Design the cover for the service opening in a welding table's base. A fitter takes it off to get at the motor inside, and must not have to unplug anything first.

Heights are from the floor, widths from the opening's middle. The cover lies on the flat front of a sill, 110 to 210 mm high, and of a rail, 650 to 700 mm high. Posts limit it at 320 mm to each side, and a plate overhangs at 700 mm. M6 threads wait at 150 and 260 mm to each side, at heights of 160 and 675 mm.

A terminal box 176 mm wide stands on the sill, from 210 to 366 mm high, and its plugs stick out through the front. The cover sees spatter and the odd kick. 40 a year.

The plugs decide the shape. A window round the box would trap the cables, so the opening is a notch, 180 mm wide, that runs out through the bottom edge to a height of 368 mm. The cover comes away past the box with 2 mm to spare on each side and above.

It is flat S235 sheet, 2 mm thick, laser cut and painted. At 40 a year a press tool makes no sense, and with eight screws the sheet needs no folded edges to lie flat.

It is 633 mm wide and 588 mm high. That leaves about 4 mm to each post and 2 mm under the overhanging plate for paint and weld distortion. The holes are 6.6 mm for the M6 screws. Corners have a 3 mm radius and the edges are broken 0.3 mm, since people handle it.

The part in CadQuery (millimetres):

```python
"""Door. It is drawn lying flat: x runs from the opening's middle, y is the height from the floor, and z is the thickness."""

import math
import cadquery as cq

CLEAR = {3: 3.4, 4: 4.5, 5: 5.5, 6: 6.6, 8: 9, 10: 11, 12: 13.5, 16: 17.5}
EDGE_BREAK = 0.3  # on the cut edges that a hand meets, of pieces too large to tumble

CONNECTOR_PLATE = (176, 156, 4)
FACETS = 8
POST = 80
POST_Z = (105, 700)
RAIL = 50
SILL = 100
SILL_Z = 110
APOTHEM = 878
PANEL_T = 2
DOOR_SCREWS = (-260, -150, 150, 260)
TERMINAL_BOX = (*CONNECTOR_PLATE[:2], 76)

HALF_FACET = 180 / FACETS


def half_span(r):
    """Half the gap between two posts, at this distance from the table's axis."""
    return r * math.tan(math.radians(HALF_FACET)) - POST / 2 / math.cos(math.radians(HALF_FACET))


DOOR_HOLES = [(x, z) for x in DOOR_SCREWS for z in (SILL_Z + SILL / 2, POST_Z[1] - RAIL / 2)]

l, top = half_span(APOTHEM) - 4, POST_Z[1] - 2
w, notch = TERMINAL_BOX[0] / 2 + 2, SILL_Z + SILL + TERMINAL_BOX[1] + 2

result = (
    cq.Workplane("XY")
    .polyline([(-l, SILL_Z), (-w, SILL_Z), (-w, notch), (w, notch), (w, SILL_Z), (l, SILL_Z), (l, top), (-l, top)])
    .close()
    .extrude(PANEL_T)
    .edges("|Z")
    .fillet(3)
    .faces("<Z or >Z")
    .edges()
    .chamfer(EDGE_BREAK)
    .faces(">Z")
    .workplane(origin=(0, 0, PANEL_T))
    .pushPoints(DOOR_HOLES)
    .hole(CLEAR[6])
)
```
